- Carries the upper compartment of a delivery robot and ties its four posts together. Datum: robot centre at floor level; x right, y rear, z up (mm).
- The compartment stands on two fore-and-aft rubber strips at x = ±97, on a surface at z = 595; 100 N of goods, three times that in a jolt.
- Front posts: inner faces at x = ±164, M4 threads at y = −178 and 1, z = 580.
- Rear posts: front faces at y = 180, M4 threads at x = ±139, z = 495 and 580.
- Both compartments' front flanges bear on y = −193, with M4 screws at x = ±110, z = 536 and 580.
- Two door motors hang below, each by two M4 screws from above: at x = −125, y = −123 and −99, and at x = 25, y = −53 and −29; a hand-winding key reaches them from the rear at x = −95 and 55, z = 545.
- Before the rubber strips are laid, a key reaches the set screws of the motors' clutches from above, at x = −44, y = −111 and x = 106, y = −41.
- A circuit board 110 x 70 mounts behind the lower compartment, centred on x = −20, z = 530, with M3 holes 100 x 60 apart.
- The rear cover's middle screw, M4, is held at x = 0, z = 579; the cover bears on y = 180 there.
- Cables pass to the rear through a bushing for a 24 mm hole at x = 75, z = 560. Wire saddles for 4.8 mm holes hang below at x = 135, y = −140 and 20, and one sits at the rear at x = 116, z = 530.
- 3,000 a year.

One sheet can be shelf, front rail and bulkhead at once, so I cut it from 2 mm 5052, which bends without cracking, and fold it six times.

Four tabs 16 mm wide turn down against the front posts. The front edge turns down 63.5 mm and takes the screws of both compartments in clinch nuts. The rear edge turns down 113 mm as a bulkhead: it bolts to the rear posts, carries the circuit board on spacers, and has two 12 mm holes for the winding key.

The folds also carry the load. The rubber strips pass it to front and rear, so in a jolt the front flange sees about 150 N. At mid-span over 328 mm that is 12 N m, and 2 x 63.5² / 6 = 1,344 mm³ keeps it to 9 MPa. The flat alone would sag.

The flange stops 24 mm short of each post. There the flat carries 75 N x 24 mm = 1.8 N m, about 70 MPa over 40 mm of width, a third of 5052's yield.

The part in build123d (millimetres):

```python
"""Shelf."""

import math
from build123d import *

WALL = 3
CLEAR = {3: 3.4, 4: 4.5, 5: 5.5, 6: 6.6, 8: 9, 10: 11}  # clearance holes, ISO 273
CLINCH_HOLE, SADDLE_HOLE = {3: 4.2, 4: 5.4}, 4.8
SHEET_T = 2
DOOR_BOARD_AT = (-20, 530)
DOOR_HOLES = [(x, y) for x in (-50, 50) for y in (-30, 30)]
FLOOR_Z = 282
SHELF_Z = 595
LINER_PAD = 5
SHELF_UNDER = SHELF_Z - SHEET_T
BAY_Y = (-196, 150)
BAYS = {"lower": (FLOOR_Z + LINER_PAD, 235), "upper": (SHELF_Z + LINER_PAD, 315)}  # underside, clear height
FASCIA_X = 110
FASCIA_SCREWS = {"lower": (536,), "upper": (580, 933.5)}
FASCIA_BACK = BAY_Y[0] + WALL
POST_X = 164
TIE_Y = (-178, 1)
SHELF_TIE_Z = 580
REAR_POST_Y = (180, 206)
BULKHEAD_Z, BULKHEAD_SCREWS, BULKHEAD_HOLE = 480, [(139, 580), (139, 495)], (75, 560)
COVER_MIDDLE = (0, 579)
SHELF_SADDLES, TRUNK_SADDLE = [(135, -140), (135, 20)], (116, 530)
BUSHING_HOLE = 24
RAIL_Z = 420
RAIL_L = 400
RAIL_PITCH = 25
CARRIAGE_H = 13
CARRIAGE_L = 45
RAIL_HOLES = [RAIL_Z + RAIL_PITCH * (k + 0.5) for k in range(RAIL_L // RAIL_PITCH)]
RAIL_STOP_D = 15
SHAFT_Z = 566
BELT_T = 1.4
PULLEY_R = 7.4
GEARBOX_W = 30
MOTOR_FOOT = [(-15, -12), (-15, 12)]
MOTOR_DROP = 21
CRANK_HOLE = 12
CLUTCH_SET_X = 66


class Door:
    """Where one door's guide and drive lie on the right side, with the door shut."""

    def __init__(self, seat_x, rail_y, shaft_y, stops, shut_stop, clamp_z, boss_x, boss_z, motor_x, sensor_y, sensor_z):
        self.seat_x, self.rail_y, self.shaft_y, self.stops, self.clamp_z = seat_x, rail_y, shaft_y, stops, clamp_z
        self.boss_x, self.boss_z, self.motor_x, self.sensor_y, self.sensor_z = boss_x, boss_z, motor_x, sensor_y, sensor_z
        self.carriage_z = stops[shut_stop] + (RAIL_STOP_D + CARRIAGE_L) / 2 * (-1 if shut_stop else 1)
        self.bracket_x = seat_x + CARRIAGE_H
        self.belt_x = self.bracket_x - 5
        self.strand_y = shaft_y - PULLEY_R - BELT_T / 2


LOWER = Door(168, -142, -111, (RAIL_HOLES[2], RAIL_HOLES[15]), 0, 594, 175.9, (335, 450, 565), -110, -164, (335, 835))
UPPER = Door(174, -76, -41, (RAIL_HOLES[0], RAIL_HOLES[15]), 1, 907, 192.8, (645, 765, 883), 40, -22, (592, 907))
DOORS = {"lower": LOWER, "upper": UPPER}
X, Y, Z = Vector(1, 0, 0), Vector(0, 1, 0), Vector(0, 0, 1)
SIDES = (1, -1)  # right, left
CUT = Mode.SUBTRACT
FAR = 600


def slope(degrees):
    return math.tan(math.radians(degrees))


def about(centre, offsets):
    return [(centre[0] + u, centre[1] + v) for u, v in offsets]


def level(points, z):
    return [(x, y, z) for x, y in points]


def box(xs=(-FAR, FAR), ys=(-FAR, FAR), zs=(-FAR, 2 * FAR)):
    return Solid.make_box(*(abs(b - a) for a, b in (xs, ys, zs)), Plane((min(xs), min(ys), min(zs))))


def block(xs=(-FAR, FAR), ys=(-FAR, FAR), zs=(-FAR, 2 * FAR), mode=Mode.ADD):
    add(box(xs, ys, zs), mode=mode)


def pin(point, way, d, length, draft=0):
    """d across at point; it widens by draft along way."""
    plane = Plane(origin=point, z_dir=way)
    return Solid.make_cone(d / 2, d / 2 + length * slope(draft), length, plane) if draft else Solid.make_cylinder(d / 2, length, plane)


def bore(points, way, d, length, draft=0):
    add([pin(point, way, d, length, draft) for point in points], mode=CUT)


def swept(sketch, way, length, draft=0):
    """It narrows by draft along way."""
    with BuildPart() as part:
        extrude(sketch, length, dir=way, taper=draft)
    return part.part


def flange(root, out, up, width, height, t, r, corner=3, angle=90):
    """Bends sheet. root: the middle of the edge where the flat ends, on its face toward up; height is taken from that face, as at 90 degrees."""
    root, side = Vector(root), out.cross(up)
    line = Axis(root + up * r, side)
    section = Face(Wire.make_polygon([root + side * (s * width / 2) - up * depth for s, depth in ((-1, 0), (1, 0), (1, t), (-1, t))]))
    add(Solid.revolve(section, angle, line))
    if height > r:
        with BuildSketch(Plane(root + out * r, side, side.cross(up))) as leg:
            with Locations((0, (height + r) / 2)):
                Rectangle(width, height - r)
            if corner:
                fillet(leg.vertices().group_by(Axis.Y)[-1], corner)
        add(swept(leg.sketch, out, t).rotate(line, angle - 90))


MOTOR_FEET = [point for door in DOORS.values() for point in about((door.motor_x, door.shaft_y), MOTOR_FOOT)]
DOOR_STANDOFFS = about(DOOR_BOARD_AT, DOOR_HOLES)

t = SHEET_T
half, front, back = POST_X - 2 * t, FASCIA_BACK + 2 * t, REAR_POST_Y[0] - 2 * t
with BuildPart() as shelf:
    block((-half, half), (front, back), (SHELF_UNDER, SHELF_Z))
    flange((0, front, SHELF_UNDER), -Y, -Z, 280, SHELF_UNDER - FASCIA_SCREWS["lower"][0] + 6.5, t, t)
    flange((0, back, SHELF_UNDER), Y, -Z, 294, SHELF_UNDER - BULKHEAD_Z, t, t)
    for s in SIDES:
        for y in TIE_Y:
            flange((s * half, y, SHELF_UNDER), s * X, -Z, 16, SHELF_UNDER - SHELF_TIE_Z + 8, t, t)
            bore([(s * POST_X, y, SHELF_TIE_Z)], -s * X, CLEAR[4], t)
    bore([(s * FASCIA_X, FASCIA_BACK, FASCIA_SCREWS[bay][0]) for s in SIDES for bay in BAYS], Y, CLINCH_HOLE[4], t)
    bore(level(MOTOR_FEET, SHELF_Z), -Z, CLEAR[4], t)
    bore(level(SHELF_SADDLES, SHELF_Z), -Z, SADDLE_HOLE, t)
    bore([(door.motor_x + CLUTCH_SET_X, door.shaft_y, SHELF_Z) for door in DOORS.values()], -Z, 10, t)  # for the key of the set screws
    for d, points in ((CLEAR[4], [(s * x, z) for s in SIDES for x, z in BULKHEAD_SCREWS]), (CLINCH_HOLE[3], DOOR_STANDOFFS), (BUSHING_HOLE, [BULKHEAD_HOLE]),
                      (CLINCH_HOLE[4], [COVER_MIDDLE]), (SADDLE_HOLE, [TRUNK_SADDLE]),
                      (CRANK_HOLE, [(door.motor_x + GEARBOX_W / 2, SHAFT_Z - MOTOR_DROP) for door in DOORS.values()])):
        bore([(x, REAR_POST_Y[0], z) for x, z in points], -Y, d, t)

result = shelf.part
```
